We need the base of each half of a magnetic fidget slider, 400 a year. Two of these plates run face to face, dry, in a sweaty pocket. Magnets pull them together with about 16 N, and a thumb must push them along with under 12 N.

Datum: centre of the inner face, z up, y lengthwise.

- Eight disc magnets, 6 x 2.5 mm (6.1 at most), at x ±7.6, y ±5.85 and ±17.55. Claws 1.7 mm above the face stop them lifting; leave 0.2 mm there. Facing magnets of the two halves must be 2.4 mm apart.
- A frame, 48 x 30 mm with 5.8 mm corners and long sides bowed to R220, lies on the face. Stay inside it.
- Three 3.6 mm spigots at x 0, y 0 and ±15.5 reach 0.5 mm below the face and need locating. They must not bottom.
- An M2 x 4 countersunk screw (90°, head 3.8 mm with a 0.3 mm land) enters each spigot from the sliding side.

The plate must be non-magnetic, hard on its face and slippery without oil. I mill it from aluminium 6061-T6 bar, hard anodise it 40 µm and put PTFE on the sliding side.

The magnets set the thickness. A claw at 1.7 mm, less 0.2 mm of gap, puts the magnet's top at 1.5 mm, so its pocket is 1 mm deep. Half of the 2.4 mm spacing is the floor, 1.2 mm, which makes the plate 2.2 mm thick. Pockets are cut at 6.2 mm; the oxide closes them to 6.16, which still clears a 6.1 mm magnet.

The spigot seats are 3.8 mm wide and 0.6 mm deep, leaving 0.1 mm under each spigot. Countersinks of 4.7 mm sink the heads by 0.15 mm, so they can't score the other plate.

The outline lies 0.6 mm inside the frame's. A 1 mm radius round the sliding face helps one plate ride back onto the other. The fine slanting lines on the inner face are decoration.

CAD program (FreeCAD, mm):

```python
"""Slide plate. The origin is the centre of the sliding face, 2.2 mm below the brief's datum on the inner face."""

from math import radians, sqrt, tan

import FreeCAD as App
import Part
from FreeCAD import Vector

LENGTH, WIDTH, CORNER_R, SIDE_R = 48, 30, 5.8, 220  # the long sides are bowed
PITCH, COLUMN = 11.7, 7.6  # one click; centre line to a column of magnets
MAGNETS = [(x, row * PITCH) for x in (-COLUMN, COLUMN) for row in (-1.5, -0.5, 0.5, 1.5)]
PLATE_T, PLATE_INSET, PLATE_EDGE_R, PLATE_BREAK = 2.2, 0.6, 1, 0.2
POCKET_D, LEAD_IN = 6.2, 0.15  # seat of a 6 x 2.5 disc magnet; the oxide closes it by 0.04
FLOOR = 1.2  # sets the click: the halves pull together with 16 N, and a push of 9 N moves them
LINE_X, LINE_Y, LINE_STEP, LINE_COUNT = 3.4, 1.4, 1.9, 7  # the inner face's slanting tool lines, as V cuts
LINE_END_Y, LINE_ANGLE, LINE_DEPTH = 17, 27, 0.1
LINES = [[(sx * LINE_X, sy * y), (sx * (LINE_X + (LINE_END_Y - y) * tan(radians(LINE_ANGLE))), sy * LINE_END_Y)]
         for sx in (1, -1) for sy in (1, -1) for y in (LINE_Y + k * LINE_STEP for k in range(LINE_COUNT))]
SCREW_PITCH = 15.5
SCREWS = [(0, k * SCREW_PITCH) for k in (-1, 0, 1)]
SINK_D, CLEAR_D = 4.7, 2.4  # 90 degrees, wide enough to sink an ISO 14581 M2 head below the face
SEAT_D = 3.8
SEAT_DEPTH = 0.6


def barrel(length, width):
    """A rectangle with bowed long sides."""
    end = width / 2 - SIDE_R + sqrt(SIDE_R**2 - (length / 2) ** 2)
    a, b = Vector(end, -length / 2, 0), Vector(end, length / 2, 0)
    c, d = Vector(-end, length / 2, 0), Vector(-end, -length / 2, 0)
    return Part.Face(Part.Wire([
        Part.Arc(a, Vector(width / 2, 0, 0), b).toShape(),
        Part.LineSegment(b, c).toShape(),
        Part.Arc(c, Vector(-width / 2, 0, 0), d).toShape(),
        Part.LineSegment(d, a).toShape(),
    ]))


def edges_at(shape, z):
    """The edges that lie at height z."""
    return [e for e in shape.Edges if all(abs(v.Z - z) < 1e-4 for v in e.Vertexes)]


plate = barrel(LENGTH - 2 * PLATE_INSET, WIDTH - 2 * PLATE_INSET).extrude(Vector(0, 0, PLATE_T))
uprights = [e for e in plate.Edges if e.BoundBox.ZLength > PLATE_T / 2]
plate = plate.makeFillet(CORNER_R - PLATE_INSET, uprights)
plate = plate.makeFillet(PLATE_EDGE_R, edges_at(plate, 0))
plate = plate.makeChamfer(PLATE_BREAK, edges_at(plate, PLATE_T))

cuts = []
for x, y in MAGNETS:
    cuts.append(Part.makeCylinder(POCKET_D / 2, PLATE_T - FLOOR, Vector(x, y, FLOOR)))
    cuts.append(Part.makeCone(POCKET_D / 2, POCKET_D / 2 + LEAD_IN, LEAD_IN, Vector(x, y, PLATE_T - LEAD_IN)))

for x, y in SCREWS:
    cuts.append(Part.makeCylinder(SEAT_D / 2, SEAT_DEPTH, Vector(x, y, PLATE_T - SEAT_DEPTH)))
    cuts.append(Part.makeCylinder(CLEAR_D / 2, PLATE_T, Vector(x, y, 0)))
    cuts.append(Part.makeCone(SINK_D / 2, CLEAR_D / 2, (SINK_D - CLEAR_D) / 2, Vector(x, y, 0)))

for cut in cuts:
    plate = plate.cut(cut)

for start, end in LINES:
    origin = Vector(*start, PLATE_T)
    run = Vector(*end, PLATE_T) - origin
    up = Vector(0, 0, LINE_DEPTH)
    side = up.cross(run).normalize() * LINE_DEPTH
    corners = [origin + up, origin - side, origin - up, origin + side]
    line = Part.Face(Part.makePolygon(corners + corners[:1])).extrude(run)
    plate = plate.cut(line)

result = plate.removeSplitter()
Part.show(result)
```
